Somebody in a hurry will hit this with the flat of a hand, often on a corner, and the mower must stop. Design the cap. Datum: guide pin's axis, z up from the console's top; nose −y; mm.

- Guide: a shoulder screw, Ø6, runs in two bushes that span 36 mm. Its shoulder ends at z 21; above that come 9.5 mm of M5 thread, for which a brass insert with a Ø6.4 hole is available.
- Return spring: Ø15.2 outside, stands on the guide's top at z 17. It needs its upper seat at z 29 and gives 7 to 10 N.
- Travel: 3 mm down, ended by the cap on the console.
- Two ribs on the console, at x ±20, stand 11 high with front edges at y −22.6. They can keep the cap square.

Room: 100 wide, y −32 to 28, up to z 50. In front of it the console drops to the keypad. Behind it lie the edge of the floating hood, which moves 9 mm fore and aft in a bump, and two rain electrodes at y 40, which must stay open to the sky. Sun and hosing. 20,000 a year.

A big target comes first: the cap is 78 mm wide and 54 mm long at its foot and stands about 34 mm above the console. It is moulded in red ASA for the sun.

A corner press must not jam it. The farthest corner is 47 mm off the axis. With 36 mm of guide and friction of 0.15, a pin locks only beyond 36 / (2 × 0.15) = 120 mm.

The lower edge hangs 3 mm above the console. It ends the travel there, so a hard blow goes into the console and not into the switch. The front wall's inside passes less than 1 mm in front of the two ribs, which keep the cap from twisting.

A boss in the roof takes the M5 insert and ends at z 21, where the screw's shoulder meets it. Six small ribs round it form the spring's seat at z 29.

Twelve upright slots in the front, formed by a slide, and a grooved field on the domed top give grip to wet fingers.

The part in build123d (millimetres):

```python
"""Stop button, in the mower's coordinates: the guide pin's axis stands at x = 0, y = -14, and the console's top lies at z = 184."""

import math
from build123d import *

STOP_Y = -14
DRAFT = 0.6
INSERT_HOLE, INSERT_BOSS = {4: 2.8, 5: 3.2, 6: 4}, {4: 6, 5: 6.2, 6: 7.5}  # radii for heat-set inserts, by their thread
STOP = [(187, (39, -41), (36, -12), (33, 13)), (208, (23, -40.3), (29, -9), (30, 10)), (221, (18, -39.8), (22, -9), (25, 6))]
STOP_CROWN, STOP_SLOTS, STOP_SLOT_PITCH, STOP_WALL = (-22, 218.5, 130), 12, 5.2, 2.4  # crown: y, z, radius
STOP_GRIP, STOP_GRIP_PITCH = [(16, -36), (21, -9), (22, 3)], 3  # the grooved field on its top
STOP_GUIDE_Z = (165, 201)
STOP_SEAT_Z = 213
STOP_PIN = dict(d=6, length=40, thread=9.5, head_d=10, head=4.5)
STOP_BOSS_Z = STOP_GUIDE_Z[0] + STOP_PIN["length"]


def tan(degrees):
    return math.tan(math.radians(degrees))


def outline(points, z=0):
    return Face(Wire.make_polygon([(*p, z) for p in points]))


def profile(*points):
    """A half section (radius, z), to be revolved about z."""
    return Face(Wire.make_polygon([(r, 0, z) for r, z in points]))


def rounded(width, length, radius, z=0, at=(0, 0)):
    face = Face.make_rect(width, length, Plane((*at, z)))
    return face.fillet_2d(radius, face.vertices())


def peg(radius, z0, z1, draft=DRAFT):
    """A boss or a cored hole: radius at z0, narrowing towards z1."""
    return Solid.revolve(profile((0, z0), (radius, z0), (radius - abs(z1 - z0) * tan(draft), z1), (0, z1)), 360, Axis.Z)


def slab(width, length, radius, z0, z1, draft=DRAFT, at=(0, 0)):
    """A rounded block: its size at z0, narrowing towards z1."""
    less = abs(z1 - z0) * tan(draft)
    return Solid.make_loft([rounded(width, length, radius, z0, at).outer_wire(), rounded(width - 2 * less, length - 2 * less, max(radius - less, 0.3), z1, at).outer_wire()], ruled=True)


def rib(x0, x1, thick, z0, z1, tip=None, draft=DRAFT):
    """A rib along x that stands on z0; its top runs from x0 to tip, if that is given."""
    less = abs(z1 - z0) * tan(draft)
    box = lambda a, b, half, z: Wire.make_polygon([(a, -half, z), (b, -half, z), (b, half, z), (a, half, z)])
    return Solid.make_loft([box(x0, x1, thick / 2, z0), box(x0 + less, x1 - less if tip is None else tip, thick / 2 - less, z1)], ruled=True)


def stop_crown(wall):
    y, z, radius = STOP_CROWN
    return Solid.make_cylinder(radius - wall, 100, Plane((-50, y, z - radius), x_dir=(0, 0, -1), z_dir=(1, 0, 0)))


def stop_form(wall):
    rings = [[(front[0] - 1.9 * wall, front[1] + 1.5 * wall), (middle[0] - 1.15 * wall, middle[1]), (rear[0] - 1.15 * wall, rear[1] - wall)] for _, front, middle, rear in STOP]
    faces = [outline(ring + [(-x, y) for x, y in ring[::-1]], row[0]) for ring, row in zip(rings, STOP)]
    body = Solid.make_loft([f.fillet_2d(1.5 - wall / 3, f.vertices()).outer_wire() for f in faces], ruled=True)
    return body & stop_crown(wall)


base, front = STOP[0][0], STOP[0][1]
field = STOP_GRIP + [(-x, y) for x, y in STOP_GRIP[::-1]]
with BuildSketch(Plane.XY.offset(STOP[-1][0])) as grip:
    with Locations(Pos(0, STOP_Y) * Rot(0, 0, 45)), GridLocations(STOP_GRIP_PITCH, 0, 17, 1):
        Rectangle(STOP_GRIP_PITCH / 2, 80)
    add(outline(field), mode=Mode.INTERSECT)
with BuildPart() as button:
    add(stop_form(0))
    for faces, depth in (([outline(field, STOP[-1][0])], 0.2), (grip.sketch.faces(), 0.55)):
        add(Compound([Solid.extrude(face, (0, 0, -8)) for face in faces]).cut(stop_crown(depth)), mode=Mode.SUBTRACT)
    add(stop_form(STOP_WALL), mode=Mode.SUBTRACT)
    add(slab(7, 2, 0.4, base, base + 1.2, 1, (0, STOP[0][3][1] - 1)))  # land for the gate
    with Locations((0, STOP_Y)):  # spring seat, and the boss for the guide pin's insert
        add(peg(INSERT_BOSS[5], STOP_SEAT_Z + 3.6, STOP_BOSS_Z))
        with PolarLocations(0, 6):
            add(rib(5, 9, 1.4, STOP_SEAT_Z + 3.4, STOP_SEAT_Z))
        add(peg(INSERT_HOLE[5] + 0.055, STOP_BOSS_Z, STOP_BOSS_Z + STOP_PIN["thread"] + 1), mode=Mode.SUBTRACT)
    for k in range(STOP_SLOTS):
        x = (k - (STOP_SLOTS - 1) / 2) * STOP_SLOT_PITCH
        top = min(213, base + (front[0] - abs(x) - 5) * (STOP[1][0] - base) / (front[0] - STOP[1][1][0]))
        with Locations(Pos(x, front[1], (top + base - 3) / 2) * Rot(-90, 0, 0)):
            add(slab(2.8, top - base + 3, 1.2, 0, 2.4, 3), mode=Mode.SUBTRACT)

result = button.part
```
